- Needed: the outer skin of a motor's cooling ducts, which also takes the lifting load. One per motor, 300 a year.
- Stations from the flange's face, levels from the shaft's axis.
- Inside it: a housing 320 square with fins up to 170 on the flats and 180.5 on the diagonals. Together the two parts stray less than 3 mm a side. M8 set screws centre it at ±90 on both sides and underneath, stations 210 and 430.
- Covers stations 134 to 645. A hood is held at the rear by M8 screws at (±149.5, ±149.5).
- Lifting lugs on both sides: two M8 x 30 screws each, 80 apart about station 260, level 126.5, into a bar 104 x 14 x 8. Outward pull 19 kN a lug; the motor weighs 315 kg.
- On top, with its underside at level 179, a terminal box: 15 mm pillars at ±90, stations 228 and 418; a seal 76 x 166 centred at 463; 6 mm cables at ±47, 416; an M6 screw at 564.

Everything that runs lengthwise can come from the die, so this is a 6063 extrusion, 511 mm long and 354 across the flats with corners cut 43.

The wall is 4 mm, which puts its inner face 3 mm outside the fins. Ribs 14 wide and 14 deep at ±90 give the set screws thread, and end 3 mm short of the housing so that neither part's error makes them touch.

Each lug's bar lies in a 15 mm slot behind 5 mm lips with a 10 mm mouth. It overlaps each lip by 2 mm, so 19 kN spreads to 19,000 / (2 × 2 × 104) = 46 MPa. Holes in the slot's floor take the screw tips and stop the lug from sliding. The corners are thick but hollowed, and hold the hood's screw ports. T-slots and a shallow centre groove run along each side.

The top is milled for seal, pillars and cables. The thin wall beside the lower screws needs a proof lift.

The model, in CadQuery:

```python
"""Jacket. It lies along z, with y up; z = 0 is its front end, at station 134."""

import cadquery as cq

FLANGE = 320
PITCH = {2.5: 0.45, 3: 0.5, 4: 0.7, 5: 0.8, 6: 1, 8: 1.25, 10: 1.5, 12: 1.75, 20: 2.5}
DIE_EDGE = 0.8
LEAD_WINDOW_W, LEAD_WINDOW, LEAD_WINDOW_R = 64, (386, 540), 9
JACKET, JACKET_CUT, JACKET_WALL, JACKET_AT, JACKET_END = 354, 43, 4, 134, 645
JACKET_L, HEIGHT = JACKET_END - JACKET_AT, JACKET / 2
JACKET_PLAY = 3  # a side, more than the two extrusions stray; the jacket's screws centre it
MID_RIB_W, MID_GROOVE = 11, (4, 3)
T_SLOT_AT, T_SLOT_MOUTH, T_SLOT, T_SLOT_LIP, T_SLOT_WALL = 63, 7, (14, 6), 3, 3
SCREW_RIB_AT, SCREW_RIB_W, RIB_H = 90, 14, HEIGHT - FLANGE / 2 - JACKET_PLAY
ROUND_SLOT_AT, ROUND_SLOT_D, ROUND_SLOT_MOUTH, ROUND_SLOT_LIP = (126.5, 166), 15, 10, 5
CORNER_WALL = [(111, HEIGHT - JACKET_WALL), (111, 163), (121, 139)]  # inner face of half a corner
CORNER_VOID = [(121, 152), (125, 141)]
CORNER_VOID_TIP = (132, 154)
PORT_AT, PORT_SLIT, PORT_THREAD_L = 149.5, (26, 3), 16
CORNER_LINE = 1.2
SIDE_HOLES_AT = (210, 430)
JACKET_SCREW_SIDES = [(1, 0), (-1, 0), (0, -1)]  # when it hangs by its lugs, the motor stands on the four screws underneath
LUG_AT = 260
LUG_T = 6
LUG_SCREWS = 80
LUG_SCREW_L = 30
LUG_PEG_HOLE = 8.5
BOX_L = 242
BOX_FRONT = 202
BOX_AT = BOX_FRONT + BOX_L / 2
PILLAR_HOLE = 17
TAIL_SCREW_AT = 564
BOX_SCREWS = (2 * SCREW_RIB_AT, 190)
GROMMET_AT = (47, 416)
CABLE_SLOT, CABLE_SLOT_AT = (30, 10), GROMMET_AT[1] + 6  # in the jacket
COLLAR_WALL = 6


def corners_of(width, length):
    return [(i * width / 2, j * length / 2) for i, j in ((1, 1), (-1, 1), (-1, -1), (1, -1))]


PORTS = corners_of(2 * PORT_AT, 2 * PORT_AT)


def window(start, end, grow=0):
    """The lead opening between two places along y, grown all round."""
    return (
        cq.Sketch()
        .push([(0, (start + end) / 2)])
        .rect(LEAD_WINDOW_W + 2 * grow, end - start + 2 * grow)
        .reset()
        .vertices()
        .fillet(LEAD_WINDOW_R + grow)
        .reset()
    )


def top_plane(level, start):
    """On top of a piece that lies along z from the station start: x across, y the station."""
    return cq.Plane(origin=(0, level, -start), xDir=(-1, 0, 0), normal=(0, 1, 0))


def side_plane(side, reach, across, z):
    """On the side that faces the way side = (x, y), z outward."""
    origin = (side[0] * reach + abs(side[1]) * across, side[1] * reach + abs(side[0]) * across, z)
    return cq.Plane(origin=origin, xDir=(0, 0, 1), normal=(*side, 0))


def jacket_screw_planes(reach, start, sides=JACKET_SCREW_SIDES):
    """For a piece that lies along z from the station start."""
    return [side_plane(side, reach, k * SCREW_RIB_AT, y - start) for side in sides for k in (1, -1) for y in SIDE_HOLES_AT]


def across_corner(points):
    """Points of half a corner, and their mirror images in its diagonal."""
    return [*points, *[(y, x) for x, y in points[::-1]]]


def rib(at, width, height):
    """Outline of a rib that hangs from the top wall, from left to right."""
    wall, tip = HEIGHT - JACKET_WALL, HEIGHT - height
    left, right = at - width / 2, at + width / 2
    return [(left, wall), (left, tip), (right, tip), (right, wall)]


def bore_outline():
    """The inside of the jacket, clockwise from the top left corner."""
    half_side = [
        *rib(0, MID_RIB_W, RIB_H)[2:],
        *rib(T_SLOT_AT, T_SLOT[0] + 2 * T_SLOT_WALL, T_SLOT_LIP + T_SLOT[1] + T_SLOT_WALL),
        *rib(SCREW_RIB_AT, SCREW_RIB_W, RIB_H),
        *CORNER_WALL,
    ]
    side = [*[(-x, y) for x, y in half_side[::-1]], *half_side]
    outline = []
    for _ in range(4):
        outline += side
        side = [(y, -x) for x, y in side]
    return outline


def side_grooves(port_d=8 - PITCH[8]):
    """All that is cut along the top side and the corner to its right."""
    t_slots = [(T_SLOT_AT, HEIGHT), (-T_SLOT_AT, HEIGHT)]
    round_slots = [ROUND_SLOT_AT, (-ROUND_SLOT_AT[0], ROUND_SLOT_AT[1])]
    round_slot_h = HEIGHT - ROUND_SLOT_LIP - ROUND_SLOT_AT[1]
    corner_line_at = HEIGHT - JACKET_CUT / 2
    void = (
        cq.Workplane("XY")
        .polyline(across_corner([CORNER_VOID_TIP, *CORNER_VOID]))
        .close()
        .extrude(JACKET_L)
        .edges("|Z")
        .chamfer(2 * DIE_EDGE)
    )
    return (
        cq.Workplane("XY")
        .pushPoints([(0, HEIGHT - MID_GROOVE[1] / 2)])
        .rect(*MID_GROOVE)
        .extrude(JACKET_L)
        .pushPoints([(x, y - (T_SLOT_LIP + 1) / 2) for x, y in t_slots])
        .rect(T_SLOT_MOUTH, T_SLOT_LIP + 1)
        .extrude(JACKET_L)
        .pushPoints([(x, y - T_SLOT_LIP - T_SLOT[1] / 2) for x, y in t_slots])
        .rect(*T_SLOT)
        .extrude(JACKET_L)
        .pushPoints(round_slots)
        .circle(ROUND_SLOT_D / 2)
        .extrude(JACKET_L)
        .pushPoints([(x, y + round_slot_h / 2) for x, y in round_slots])
        .rect(ROUND_SLOT_D, round_slot_h)
        .extrude(JACKET_L)
        .pushPoints([(x, y + ROUND_SLOT_D / 2) for x, y in round_slots])
        .rect(ROUND_SLOT_MOUTH, ROUND_SLOT_D)
        .extrude(JACKET_L)
        .pushPoints([(PORT_AT, PORT_AT)])
        .slot2D(*PORT_SLIT, -45)
        .extrude(JACKET_L)
        .pushPoints([(PORT_AT, PORT_AT)])
        .circle(port_d / 2)
        .extrude(JACKET_L)
        .pushPoints([(corner_line_at, corner_line_at)])
        .rect(CORNER_LINE, CORNER_LINE)
        .extrude(JACKET_L)
        .union(void)
    )


def box_screw_places():
    return [(x, BOX_AT + y) for x, y in corners_of(*BOX_SCREWS)]


def lug_peg_planes():
    return [side_plane((s, 0), HEIGHT, y, LUG_AT + x - JACKET_AT) for s in (1, -1) for x, y in LUG_HOLES]


LUG_HOLES = [(s * LUG_SCREWS / 2, ROUND_SLOT_AT[0]) for s in (1, -1)]

bore = cq.Workplane("XY").polyline(bore_outline()).close().extrude(JACKET_L).edges("|Z").chamfer(DIE_EDGE)
jacket = cq.Workplane("XY").rect(JACKET, JACKET).extrude(JACKET_L).edges("|Z").chamfer(JACKET_CUT).cut(bore)

grooves = side_grooves()
for turn in range(4):
    jacket = jacket.cut(grooves.rotate((0, 0, 0), (0, 0, 1), 90 * turn))

jacket = jacket.cut(
    cq.Workplane("XY", origin=(0, 0, JACKET_L)).pushPoints(PORTS).circle(4).extrude(-PORT_THREAD_L)
)
for plane in jacket_screw_planes(HEIGHT, JACKET_AT):
    jacket = jacket.cut(cq.Workplane(plane).circle(4).extrude(-RIB_H))
for plane in lug_peg_planes():
    jacket = jacket.cut(cq.Workplane(plane).circle(LUG_PEG_HOLE / 2).extrude(-(LUG_SCREW_L - LUG_T + 1)))

top_openings = (
    cq.Workplane(top_plane(HEIGHT, JACKET_AT))
    .placeSketch(window(*LEAD_WINDOW, COLLAR_WALL + 0.5))
    .extrude(-RIB_H)
    .pushPoints(box_screw_places())
    .circle(PILLAR_HOLE / 2)
    .extrude(-RIB_H)
    .pushPoints([(0, TAIL_SCREW_AT)])
    .circle(3)
    .extrude(-RIB_H)
    .pushPoints([(s * GROMMET_AT[0], CABLE_SLOT_AT) for s in (1, -1)])
    .slot2D(*CABLE_SLOT, 90)
    .extrude(-RIB_H)
)
jacket = jacket.cut(top_openings)

result = jacket
```
